The lid closes a toy's gearbox and steadies what stands in it. Millimetres: x left, y back, z up from the floor.

- Case rim at z 26.7, corners (±14.3, -28.3), (14.3, -6), (22.5, 4), (22.5, 29.8), (-28.4, 29.8), (-28.4, 11), (-14.3, -12), rounded in that order by 14, 10, 4, 2.4, 9, 10 and 6.
- 2.3 screws at (12.5, 4), (-9.3, 26.4), (-24.2, 5.6); locating holes Ø2 x 3 at (±15.2, -14).
- Fixed pins Ø2, tips z 29.3, at (-18.5, 18), (-13.25, 8.95), (-7.25, -1.44); their gears end at z 26.1. A pad of the cover, at z 29.7, lies over the last pin; the lid must cap the other two.
- At (0, -14) a gear's Ø10.5 hub needs a bearing; its wheel ends at z 25.6. A cover with a Ø13.1 bore centres on the lid there, up to z 30.8.
- A frame's tenon, x ±3.5, y 0 to 1.8, foot z 26.9, must be located to 0.05.
- Studs Ø2.8 pass at (20.6, 1.4), (-22.8, 1.4).
- Motor, y 18: hold down its body (top z 26.5, from x -4.1) and rear boss (top z 24, x 20.9 to 22.9).
- 200,000 a year.

The lid must find three pins and two holes at once, so only some of them may fit closely. The pins are already fixed below. Their holes here are 2.14 mm with funnels. With 0.07 mm of play a side, they steady the pins and place the lid. Two pegs of 1.8 mm have 0.1 mm a side in their holes, and keep the lid from turning.

It is an ABS moulding, 1.4 mm thick. Pads round the pin holes come down to z 26.3, which leaves 0.2 mm above the gears. Two more pads press on the motor's body and its rear boss, so the motor needs no screws.

A neck at y -14 does two jobs. Its 10.7 mm bore carries the gear's hub over 5 mm of length, and its 13 mm outside centres the cover. Close by stands a mortise for the frame's tenon, with 0.05 mm of play a side, walls of 1.8 mm and a funnel at its mouth. Hub and frame are thus located by the same piece. Round notches of 3.2 mm, open at the lid's edge, let the studs pass without touching.

CAD program (build123d, mm):

```python
"""Gearbox lid. Its pads limit the gears' end float, and hold the motor down at both ends."""

import math
from build123d import *

DRAFT = 0.7
THIN_WALL = 1.4
CLEAR_R = 1.3
BOSS_R = 2.4
FRAME_T = 1.8
TENON_W = 7
MORTISE_PLAY = 0.05
MORTISE_TOP = 29.3
FINE = 0.5
FIRST_PINION = 10
SECOND_WHEEL, SECOND_PINION = 32, 16
THIRD_WHEEL = 32
SHAFT_WHEEL = 26
SWIVEL = (0, -14)
TRAIN_BEARING = 120
HIGH_DECK = 23.6
GEAR_W = 2
GEAR_TOP = 26.1
LID_Z = 26.7
PAD_R = 2
PIN_TOP = 29.3
PIN_HOLE_R = 1.07
FUNNEL = 0.5
PIN_CAP_Z = 30.6
MOTOR_Z = 19
MOTOR_OFFSET = 14.4
MOTOR_L = 25
MOTOR_H = 15
MOTOR_TAIL = (5, 2)
CASE_OUTLINE = [(-14.3, -28.3, 14), (14.3, -28.3, 14), (14.3, -6, 10), (22.5, 4, 4), (22.5, 29.8, 2.4), (-28.4, 29.8, 9),
                (-28.4, 11, 10), (-14.3, -12, 6)]
LID_SCREWS = [(12.5, 4), (-9.3, 26.4), (-24.2, 5.6)]
LID_PEGS = [(-15.2, -14), (15.2, -14)]
PEG_R = 0.9
PEG_L = 2.4
FRAME_RESTS, REST_R = [(20.6, 1.4), (-22.8, 1.4)], 1.4
LID_BORE_R, LID_NECK_R, LID_NECK_Z = 5.36, 6.5, 30.8


def polar(centre, radius, angle):
    return centre[0] + radius * math.cos(math.radians(angle)), centre[1] + radius * math.sin(math.radians(angle))


THIRD_AT = polar(SWIVEL, FINE * (THIRD_WHEEL + SHAFT_WHEEL) / 2, TRAIN_BEARING)
SECOND_AT = polar(THIRD_AT, FINE * (SECOND_PINION + THIRD_WHEEL) / 2, TRAIN_BEARING)
FIRST_AT = polar(SECOND_AT, FINE * (FIRST_PINION + SECOND_WHEEL) / 2, TRAIN_BEARING)
MOTOR_X, MOTOR_Y = FIRST_AT[0] + MOTOR_OFFSET, FIRST_AT[1]


def outline(points):
    """A polygon of (x, y, corner radius)."""
    with BuildSketch() as sketch:
        Polygon(*[p[:2] for p in points], align=None)
        for x, y, radius in points:
            if radius:
                fillet(sketch.vertices().sort_by_distance((x, y, 0))[0], radius)
    return sketch.sketch


def discs(points, radius):
    with BuildSketch() as sketch:
        with Locations(*points):
            Circle(radius)
    return sketch.sketch


def oblongs(points, width, height, radius=0):
    with BuildSketch() as sketch:
        with Locations(*points):
            RectangleRounded(width, height, radius) if radius else Rectangle(width, height)
    return sketch.sketch


def between(x0, x1, y0, y1, radius=0):
    return oblongs([((x0 + x1) / 2, (y0 + y1) / 2)], abs(x1 - x0), abs(y1 - y0), radius)


def upright(sketch, wide, narrow, angle=DRAFT):
    """The sketch at height wide, drawn to height narrow with draft."""
    pull = Plane((0, 0, wide), z_dir=(0, 0, math.copysign(1, narrow - wide)))
    solids = []
    for face in sketch.faces():
        prism = Solid.extrude(Pos(Z=wide) * face, (0, 0, narrow - wide))
        solids.append(prism.draft(prism.faces().sort_by(Axis.Z)[1:-1], pull, angle) if angle else prism)
    return Part(solids)


def turned(profile):
    """A body of revolution about z, from (radius, z) all round its section."""
    with BuildPart() as body:
        with BuildSketch(Plane.XZ):
            Polygon(*profile, align=None)
        revolve(axis=Axis.Z)
    return body.part


def funnelled(radius, mouth, end, lead):
    """A hole along z with a lead-in at its mouth."""
    return turned([(0, mouth), (radius + lead, mouth), (radius, mouth + math.copysign(lead, end - mouth)), (radius, end), (0, end)])


def case_lugs():
    return discs(LID_PEGS, PEG_R + 1.2) + discs(LID_SCREWS[2:], BOSS_R)


def lid_pin_holes():
    return [Pos(*at) * funnelled(PIN_HOLE_R, GEAR_TOP + 0.2, PIN_TOP + 0.2, FUNNEL) for at in (FIRST_AT, SECOND_AT, THIRD_AT)]


def mortise(more):
    half = TENON_W / 2 + MORTISE_PLAY + more
    return between(-half, half, -MORTISE_PLAY - more, FRAME_T + MORTISE_PLAY + more)


top, pins, tail_x = LID_Z + THIN_WALL, [FIRST_AT, SECOND_AT, THIRD_AT], MOTOR_X + MOTOR_L
neck_z = HIGH_DECK + GEAR_W + 0.2
with BuildPart() as lid:
    add(upright(outline(CASE_OUTLINE) + case_lugs(), LID_Z, top, 0))
    add(upright(discs(pins, PAD_R + 0.2), GEAR_TOP + 0.2, PIN_TOP, 0))
    add(upright(discs(pins[:2], PAD_R + 0.2), PIN_TOP, PIN_CAP_Z))
    add(Pos(*SWIVEL) * turned([(0, neck_z), (LID_NECK_R + 0.3, neck_z), (LID_NECK_R + 0.3, top), (LID_NECK_R, top),
                               (LID_NECK_R, LID_NECK_Z - 0.4), (LID_NECK_R - 0.4, LID_NECK_Z), (0, LID_NECK_Z)]))
    add(upright(mortise(1.8), top, MORTISE_TOP, 0))
    add(upright(discs(LID_PEGS, PEG_R), LID_Z, LID_Z - PEG_L, 3))
    add(upright(between(MOTOR_X + 1, MOTOR_X + 3, MOTOR_Y - 4, MOTOR_Y + 4), LID_Z, MOTOR_Z + MOTOR_H / 2, 0))
    add(upright(between(tail_x + 0.3, tail_x + 1.5, MOTOR_Y - 4, MOTOR_Y + 4), LID_Z, MOTOR_Z + MOTOR_TAIL[0], 0))
    add([*lid_pin_holes(), Pos(*SWIVEL) * funnelled(LID_BORE_R, neck_z, LID_NECK_Z, 0.3)], mode=Mode.SUBTRACT)
    add([upright(mortise(0), LID_Z, MORTISE_TOP, 0), upright(mortise(FUNNEL), MORTISE_TOP, MORTISE_TOP - FUNNEL, 45)], mode=Mode.SUBTRACT)
    add(upright(discs(LID_SCREWS, CLEAR_R) + discs(FRAME_RESTS, REST_R + 0.2), LID_Z, top, 0), mode=Mode.SUBTRACT)

result = lid.part
```
